- Closes the back of a robot's arm drive and forms the seat by which the arm's frame holds that drive. Datum: the rear face of the end shield's rim, 66 mm across; distances run outward.
- Frame: a ring with a 50 mm bore, clamped from outside by four M3 screws on 59.5 mm, from 45°. They run on through the end shield.
- A 2.5 mm pin stands on the same circle at 180°.
- Inside: a 45 mm circuit board whose outer face is at 9.1 mm. Two sockets, 10.4 × 5 mm, stand 15 mm either side of the axis and reach 16.1 mm.
- Cable plugs seat 13 mm out. They have 12.9 mm collars, and their latches catch behind a 1.2 mm wall.
- A 10 mm way on the axis takes a cable sleeve or a rubber plug.
- Peak torque 30 N m. 600 a year.

The cap is part of the load path, not just a lid, so it is turned from 6061-T6 instead of being printed: plastic would creep under the screws.

Its rim, 66 mm wide and 2 mm thick, is squeezed between frame and end shield. Four M3 screws at 2.2 kN each grip 4 × 2,200 × 0.12 × 0.02975 = 31 N m, just over the peak. A dome of 49.95 mm stands in the frame's 50 mm bore and centres the cap. No spigot joins the cap to the end shield, so the drive itself is centred only by its screws in their 3.4 mm holes, to about 0.2 mm.

The dome is 13 mm high over all, where the plugs must seat. Its end wall is 1.2 mm because the latches need exactly that. Inside it is 47.6 mm wide, which clears the board by 1.3 mm all round.

Two reamed 13 mm windows guide the plugs' collars, and a 10 mm hole lies on the axis. The pin's hole is 2.7 mm, so the pin only shows which way round the cap goes.

The part in OpenSCAD (millimetres):

```openscad
// Arm drive cap. The drive's output face is at z = 0; the brief's datum, the rear of the end shield's rim, is at z = -43, and outward is -Z.

$fn = 180;
eps = 0.01;

M3_CLEAR = 3.4;  // ISO 273 hole
SLIP = 0.05;

socket_y = 15;
window = 13;
shield = 40;
d = 66;
bore = 40;
race = 51;
stator = 53;

SHIELD_T = 3;
CAP_T = 2;
CAP_WALL = 1.2;
DOME_RISE = 16;
TUBE_D = 10;
CLOCK_PIN = 2.5;

// Where the two rings of the output bearing part.
parting = (bore + race) / 2;
pilot = parting + 4.5;
cap_face = -shield - SHIELD_T - CAP_T;
end = -shield - DOME_RISE;
room = pilot - 2 * CAP_WALL;

rim_chamfer = 0.3;
dome_chamfer = 0.8;

// Points evenly spaced on a circle; by default they straddle the X axis.
function circle_of(d, count) =
    [for (k = [0 : count - 1]) let (a = (180 + 360 * k) / count) d / 2 * [cos(a), sin(a)]];

cap_screws = circle_of((d + stator) / 2, 4);
// It clocks the end shield, with the encoders' board, and the cap.
clock_pin = [[-(d + stator) / 4, 0]];

module cap_profile() {
    dome_r = (pilot - SLIP) / 2;
    polygon([
        [room / 2, cap_face + CAP_T],
        [d / 2, cap_face + CAP_T],
        [d / 2, cap_face + rim_chamfer],
        [d / 2 - rim_chamfer, cap_face],
        [dome_r, cap_face],
        [dome_r, end + dome_chamfer],
        [dome_r - dome_chamfer, end],
        [TUBE_D / 2, end],
        [TUBE_D / 2, end + CAP_WALL],
        [room / 2, end + CAP_WALL]
    ]);
}

module holes(points, d) {
    for (p = points)
        translate([p[0], p[1], end - eps])
            cylinder(d = d, h = cap_face + CAP_T - end + 2 * eps);
}

difference() {
    rotate_extrude() cap_profile();
    holes(cap_screws, M3_CLEAR);
    holes(clock_pin, CLOCK_PIN + 0.2);
    holes([[0, -socket_y], [0, socket_y]], window);
}
```
